- Joins a stereo camera's shelf to the upright plate behind it, on the front of a robot's deck.
- Datum: the middle of the joint; x across.
- Behind: a 3 mm plate, 118 mm wide at the top, with 6.6 mm holes for M6 screws at x ±35.
- In front, 40 mm away from the plate's face: a plastic shelf held by one M6 screw at x 0. Two tongues on its back, 7.6 mm wide and 3 mm deep, reach from x 12 to 30 on either side and must keep it from turning.
- The camera weighs 170 g. Its users want to shift it sideways by about 20 mm with a hex key.
- Outdoors, shocks of 4 g.
- Quantity: 25 a year.

A sideways shift with a hex key calls for a slot, not holes. A length of 40 x 40 mm slotted profile in 6063-T6 has one on each face, and its size fills the 40 mm between plate and shelf exactly.

The rear slot takes two nuts for the plate's screws, the front one a nut for the shelf. The shelf's tongues sit in the same 8 mm slot, so a single screw is enough and the camera stays level.

At 118 mm the bar is as wide as the plate's top. The tongues end at 30 mm from the middle, which leaves 29 mm of slot for shifting either way. Nothing is drilled or tapped: the bar is only sawn to length, and with a 170 g camera its strength is no question.

The part in CadQuery (millimetres):

```python
"""Stereo bar. z runs along it, across the robot as the brief's x does, from the end at x -59; the section's middle is the origin."""

import cadquery as cq

PROFILE = 40
SLOT_FLOOR, SLOT_LIP, CORE_D = 9.5, 4.3, 6.8
STEREO_L = 118


def span(x0, x1, y0, y1):
    return [(x0, y0), (x1, y0), (x1, y1), (x0, y1)]


def profile_section():
    """Outline and hollows of the slotted profile."""
    half = PROFILE / 2
    lip = half - SLOT_LIP
    slot = [(half, 4), (lip, 4), (lip, 10), (12.3, 10), (SLOT_FLOOR, 7.2)]
    side = [(half, 1.5 - half), *[(x, -y) for x, y in slot], *reversed(slot), (half, half - 1.5)]
    quarters = [lambda x, y: (x, y), lambda x, y: (-y, x), lambda x, y: (-x, -y), lambda x, y: (y, -x)]
    rim = [q(x, y) for q in quarters for x, y in side]
    voids = [[q(x, y) for x, y in span(12.8, 17.6, 12.8, 17.6)] for q in quarters]
    return rim, voids


rim, voids = profile_section()
section = cq.Workplane("XY").polyline(rim).close()
for void in voids:
    section = section.polyline(void).close()

result = section.moveTo(0, 0).circle(CORE_D / 2).extrude(STEREO_L)
```
